Between a pump's case and its removable head sits a plate that holds the motor and locates the head on the motor's shaft. The squeeze on the pump tube depends on how true the two are.

Datum: shaft axis and the plane on which the head seats; y is up.

- Head: spigot 23.9 mm across, 2.2 mm deep, a ring 1.1 mm thick with room inside for the motor screws' heads, 5 mm wide and 2.1 mm high. Four legs, 4 mm wide and a quarter turn apart, reach up to 5.1 mm back at a radius of 17.5 to 18.8 mm. Two carry hooks that reach in to 16.9 mm, with faces 3.9 mm back; the other two slant in from 17.5 mm, 1.2 mm back, to 16.6 mm at the seating plane. The head must fit in any quarter turn.
- Motor: boss 10 x 2 mm, two M2.5 x 5 screws 16 mm apart on 0.5 mm washers, 3 mm of thread. Its can may reach 90 °C.
- Case: face 5.3 mm back, with a 31 mm collar 2.2 mm high round a 28.7 mm hole. Cups 6.4 mm wide and 4.5 mm deep at (±14, 14) and (±15, -14), with 2.9 x 9.5 mm screws from behind, through floors 2 mm thick.
- Loads: 14.5 N sideways, 9 N pull, 30 N push.
- Liquid must drain downward.
- 30,000 a year.

Motor and head must share one centre, so I form both seats in a single moulding. PC-ABS is chosen because the plate is screwed to a can that may reach 90 °C, where plain ABS is close to softening.

A 24 mm dish, 2.8 mm deep, takes the head's spigot with 0.05 mm of play a side. Behind it a 2 mm floor carries the motor, so each screw has 5 - 0.5 - 2 = 2.5 mm left for the thread. A 10.1 mm hole centres the motor's boss.

Four equal notches, 5 mm wide, let the head fit in any quarter turn. Under each is a ledge at 17.4 mm radius, which the hooks overlap by 0.5 mm. The ledges are undercut 15°, so a pull draws the hooks inward. The mould halves meet in the notches and form the ledges without slides.

The plate is 39 mm square and cored from behind to a 1.7 mm skirt. Four posts enter the cups, and a 3 mm channel drains the dish into the low notch.

CAD program (CadQuery, mm):

```python
"""Motor plate."""

from math import radians, tan
import cadquery as cq

DRAFT = 0.7
SHUT_OFF = 3
SLOPE = tan(radians(DRAFT))
DRAIN_W = 3
BOSS_D = 6
PILOT_D = 2.3
PILOT_EXTRA = 0.9
PLATE, PLATE_R, PLATE_H, PLATE_T, SKIRT = 39, 8, 5.3, 2.8, 1.7
NOTCH_W = 5
DISH_D, DISH_H, MOTOR_SEAT = 24, 2.8, 4.8  # the dish centres the head on the shaft
LEAD_IN, LEAD_H = 0.8, 1.2  # at the mouths of dish and notches
POSTS = [(-14, 14), (14, 14), (-15, -14), (15, -14)]  # they fit one way only, with the drain down
POST_SINK = 4.5
HOOK_PLAY = 0.1
LOCK_IN = 17.5
HOOK_Z = -3.9
UNDERCUT = tan(radians(15))  # of the locks' hooks and ledges: a pull draws them shut
LEDGE, LEDGE_T, LEDGE_W = LOCK_IN - HOOK_PLAY, 1.3, 7  # a rib under each notch of the plate
MOTOR_BOSS = 10
MOTOR_HOLES = 16
MOTOR_SCREW_D = 2.5


def cone(bottom, top, height, z=0):
    """Stands on the given z; bottom and top are radii."""
    return cq.Workplane(obj=cq.Solid.makeCone(bottom, top, height, cq.Vector(0, 0, z)))


def drafted(d, height, angle):
    """A round feature that stands on z = 0, and narrows upward by angle."""
    return cone(d / 2, d / 2 - height * tan(radians(angle)), height)


def screw_boss(length):
    """Stands on z = 0 and grows toward its root; the pilot hole goes on into the wall."""
    return drafted(BOSS_D, length, -DRAFT), drafted(PILOT_D, length + PILOT_EXTRA, DRAFT)


def prism(points, width):
    """An outline in x and z, centred on y = 0."""
    return cq.Workplane("XZ").polyline(points).close().extrude(width / 2, both=True)


def rounded_square(size, radius):
    return cq.Sketch().rect(size, size).vertices().fillet(radius)


def notch():
    mouth, knee, low = [LEDGE + (HOOK_Z - z) * tan(radians(SHUT_OFF)) for z in (0, -LEAD_H, -PLATE_H)]
    floor = prism([(mouth - LEAD_IN, 0), (knee, -LEAD_H), (low, -PLATE_H), (PLATE, -PLATE_H), (PLATE, 0)], PLATE)
    return (
        cq.Workplane("XY")
        .center(PLATE / 2, 0)
        .rect(2 * NOTCH_W, NOTCH_W)
        .extrude(-PLATE_H, taper=SHUT_OFF)
        .intersect(floor)
    )


(post, pilot), cutter = screw_boss(PLATE_H + POST_SINK - PLATE_T), notch()
dish, edge = DISH_D / 2, HOOK_Z + HOOK_PLAY
ledge = prism([(LEDGE - LEDGE_T, -PLATE_T), (LEDGE - LEDGE_T, edge + LEDGE_T * UNDERCUT), (LEDGE, edge), (PLATE / 2 - 1, edge), (PLATE / 2 - 1, -PLATE_T)], LEDGE_W)
drain = prism([(dish - 1, 0), (dish - 1, -DISH_H), (dish + 0.2, -DISH_H), (dish + LEAD_IN, -1), (LEDGE, -1), (LEDGE, 0)], DRAIN_W)
drain = drain.rotate((0, 0, 0), (0, 0, 1), -90)
inside = (
    cq.Workplane("XY", origin=(0, 0, -PLATE_T))
    .placeSketch(rounded_square(PLATE - 2 * SKIRT, PLATE_R - SKIRT))
    .extrude(PLATE_T - PLATE_H, taper=-1)
)

plate = (
    cq.Workplane("XY")
    .placeSketch(rounded_square(PLATE, PLATE_R))
    .extrude(-PLATE_H, taper=-1)
    .faces(">Z")
    .edges()
    .fillet(0.4)
    .cut(inside)
    .union(cone(dish + SKIRT, dish + SKIRT + 0.2, MOTOR_SEAT - PLATE_T, -MOTOR_SEAT))
    .cut(cone(dish - DISH_H * SLOPE, dish, DISH_H, -DISH_H))
    .cut(cone(dish - LEAD_H * SLOPE, dish + LEAD_IN - 0.1, LEAD_H, -LEAD_H))
    .pushPoints([(0, 0)])
    .hole(MOTOR_BOSS + 0.1)
    .pushPoints([(-MOTOR_HOLES / 2, 0), (MOTOR_HOLES / 2, 0)])
    .hole(MOTOR_SCREW_D + 0.4)
)
for x, y in POSTS:
    foot = (x, y, -PLATE_H - POST_SINK)
    plate = plate.union(post.translate(foot)).cut(pilot.translate(foot))
for angle in (0, 90, 180, 270):
    plate = plate.union(ledge.rotate((0, 0, 0), (0, 0, 1), angle))
for angle in (0, 90, 180, 270):
    plate = plate.cut(cutter.rotate((0, 0, 0), (0, 0, 1), angle))

result = plate.cut(drain)
```
